A blasting robot's forearm is a box, and this piece closes it above and below, 40 pieces a year. The box's sides are two 10 mm steel plates, each 426 mm long and 170 mm high, with their inner faces 150 mm apart; a front plate joins them at one end, and a flat 170 × 170 mm cover must seal on the box's rim at the other. The head's drive twists the box with up to 430 N m, and grit strikes it from all sides.

Two side plates joined only at their ends would twist easily. Closed above and below and welded along its whole length, the forearm becomes a tube.

The lid is a plain rectangle, 426 × 150 mm, laser-cut from 6 mm S355. It fits between the sides and lies level with their edges. The box therefore stays 170 mm square, and the rear cover finds a flat rim: 10 mm wide at the sides and 6 mm at the lids, which is enough for liquid gasket.

Twist puts 430,000 / (2 × 160 × 164) = 8.2 N/mm of shear into each wall. In 6 mm that is 1.4 MPa, so a thinner lid would carry it too. Both lids are the same piece, with no holes and no handing.

The model, in CadQuery:

```python
"""Forearm lid."""

import cadquery as cq

SIDE_T, LID_T = 10, 6
FORE_W = 85
FORE_ROOT = 177
FORE_END = 603

FORE_IN = FORE_W - SIDE_T

result = (
    cq.Workplane("XY")
    .center((FORE_ROOT + FORE_END) / 2, 0)
    .rect(FORE_END - FORE_ROOT, 2 * FORE_IN)
    .extrude(LID_T)
)
```
